At the end of each quadcopter arm, a pair of these clasps two tube clamps, one part above and one below, and the upper one carries the motor. Both should be the same part: eight per aircraft, 16,000 a year.

From the rotor's axis, x outward along the arm: the clamps are 6 mm thick and 29 mm wide, centred at x = -21 and 19, with M2.5 through screws at y = ±11.5. Motors fix with M3 screws on two crossed diagonals, at 16, 19 or 25 mm between opposite screws; a shaft end up to 8 mm across may stand out below. The motor is about 28 mm across. Its three leads go down just inboard of it into a hole in the arm tube that spans x = -17 to -9. Thrust is 12.5 N upward. Mass out here costs most, and so does money at this count.

A flat plate does both jobs, so I rout it from 1.5 mm phenolic laminate, cheap in sheet and without tooling.

The motor pulls near the middle of a 40 mm span between the clamps: 12.5 x 21 x 19 / 40 = 125 N mm. Beside the centre hole 22.5 mm of width is left, which gives about 15 MPa against the 50 MPa I allow.

Four slots, 3.2 mm wide, let the M3 screws sit anywhere from 8 to 12.5 mm from the axis, so every listed spacing fits one part. The centre hole is 10 mm, clear of the shaft end. A window of 4 x 11 mm, from x = -18 to -14, drops the leads past the motor's edge into the tube.

The outline bows from 29 mm at its ends to 32.5 mm in the middle, where the slots take material away. There is a small window near the outer end. Screw holes are 2.8 mm.

CAD program (CadQuery, mm):

```python
"""Motor plate."""

import cadquery as cq

SHEET = 1.5
CLEAR = {2.5: 2.8, 3: 3.2}
CORNER_R = 1.2  # routed windows
MOTOR_PLATE_X, MOTOR_PLATE_NOSE, MOTOR_PLATE_END_W, MOTOR_PLATE_W = (-24, 22), 24.5, 29, 32.5
MOTOR_HOLE_D, MOTOR_SLOT_W, MOTOR_SPACING = 10, 3.2, (16, 25)  # M3 motor seats of 16, 19 and 25 mm
LEAD_WINDOW_X, LEAD_WINDOW = -16, (4, 11)
TIE_WINDOW = [(18, -4.5, 1.2), (21.5, -9, 1.1), (21.5, 9, 1.1), (18, 4.5, 1.2)]
CLAMP_X, CLAMP_SCREW_Y = (-21, 19), 11.5
BOX_SCREWS = [(x, side * CLAMP_SCREW_Y) for x in CLAMP_X for side in (1, -1)]


def rounded(corners):
    """A sheet-thick polygon whose corners (x, y, radius) are filleted."""
    shape = cq.Workplane("XY").polyline([c[:2] for c in corners]).close().extrude(SHEET)
    for x, y, radius in corners:
        shape = shape.edges(cq.selectors.NearestToPointSelector((x, y, SHEET / 2))).fillet(radius)
    return shape


(back, front), end = MOTOR_PLATE_X, MOTOR_PLATE_END_W / 2
lead_window = (
    cq.Workplane("XY", origin=(LEAD_WINDOW_X, 0, 0))
    .rect(*LEAD_WINDOW)
    .extrude(SHEET)
    .edges("|Z")
    .fillet(CORNER_R)
)
plate = (
    cq.Workplane("XY")
    .moveTo(back, -end)
    .threePointArc((0, -MOTOR_PLATE_W / 2), (front, -end))
    .threePointArc((MOTOR_PLATE_NOSE, 0), (front, end))
    .threePointArc((0, MOTOR_PLATE_W / 2), (back, end))
    .close()
    .extrude(SHEET)
    .edges("|Z")
    .fillet(CORNER_R)
    .polarArray(sum(MOTOR_SPACING) / 4, 45, 360, 4)
    .slot2D((MOTOR_SPACING[1] - MOTOR_SPACING[0]) / 2 + MOTOR_SLOT_W, MOTOR_SLOT_W)
    .cutBlind(SHEET)
    .cut(lead_window)
    .cut(rounded(TIE_WINDOW))
    .pushPoints([(0, 0)])
    .circle(MOTOR_HOLE_D / 2)
    .cutBlind(SHEET)
    .pushPoints(BOX_SCREWS)
    .circle(CLEAR[2.5] / 2)
    .cutBlind(SHEET)
)

result = plate
```
